- Works an air vent: its weight pulls a lever down when air gathers, and its lift pushes the lever up when coolant returns.
- Datum: the floor of the vent's cup, heights upward, vent shut. The cup's bore is 32 mm.
- A separate base closes the float from below. It occupies 4 to 7, follows this part's outside and bore, has a plug that fills 2 mm of the bore, and weighs 2.6 g.
- The lever ends in a fork: 0.5 mm thick, slot 2.6 wide, underside at 34.5. The float must move it both ways, and sinks 4 mm.
- Fixed ribs hang down to 31.5, with 7 mm between them. Above the fork is a pocket, 6.5 mm across, up to 38.
- Float and base together need about 0.09 N both ways: down in air, up in water-glycol.
- 20.7 bar outside, 60 °C.
- 2,000 a year.

Equal force both ways means a body that weighs about half of what it displaces. Solid polypropylene would barely float, so I turn it hollow from polypropylene bar and weld the base on.

Outside it is 30.5, as large as the cup allows with 0.75 all round, and its top stays 1 mm under the ribs. The bore is 24. With its base it weighs about 10 g and displaces 19.5 g, which gives 0.10 N down and 0.09 N up.

The walls come from the pressure. At 20.7 bar the 3.25 side wall sees about 11 MPa, and the 4 mm roof 0.75 x 2.07 x (12 / 4)² = 14 MPa. That needs a soak test at 60 °C.

A 4 mm stem passes between the ribs. Its neck, 2.2 across and 1.7 high, slips into the fork; the shoulder below lifts the lever and the head above pulls it down.

The model, in FreeCAD:

```python
"""Float. The floor of the vent's cup is at z = 11."""

import FreeCAD as App
import Part
from FreeCAD import Vector

CUP_FLOOR = 11
PIVOT_Z = 44.7
EYE = 0.8
FLOAT = 30.5
FLOAT_TOP = 41.5
FLOAT_DROP = 4
FLOAT_STEM = 4
FLOAT_NECK = (2.2, 1.7)
FLOAT_BORE = 24
FLOAT_ROOF = 4
BASE_FLANGE = 3
LEVER_Z = PIVOT_Z + EYE
FLOAT_FOOT = CUP_FLOOR + FLOAT_DROP
FLOAT_RIM, FLOAT_HEAD = FLOAT_FOOT + BASE_FLANGE, LEVER_Z + FLOAT_NECK[1] + 1

body = Part.makeCylinder(FLOAT / 2, FLOAT_TOP - 1 - FLOAT_RIM, Vector(0, 0, FLOAT_RIM))
chamfer = Part.makeCone(FLOAT / 2, FLOAT / 2 - 1, 1, Vector(0, 0, FLOAT_TOP - 1))
stem = Part.makeCylinder(FLOAT_STEM / 2, FLOAT_HEAD - FLOAT_TOP, Vector(0, 0, FLOAT_TOP))
bore = Part.makeCylinder(
    FLOAT_BORE / 2, FLOAT_TOP - FLOAT_ROOF - FLOAT_RIM, Vector(0, 0, FLOAT_RIM)
)
body = body.multiFuse([chamfer, stem]).cut(bore)

groove = Part.makeCylinder(FLOAT / 2, FLOAT_NECK[1], Vector(0, 0, LEVER_Z)).cut(
    Part.makeCylinder(FLOAT_NECK[0] / 2, FLOAT_NECK[1], Vector(0, 0, LEVER_Z))
)

result = body.cut(groove).removeSplitter()
Part.show(result)
```
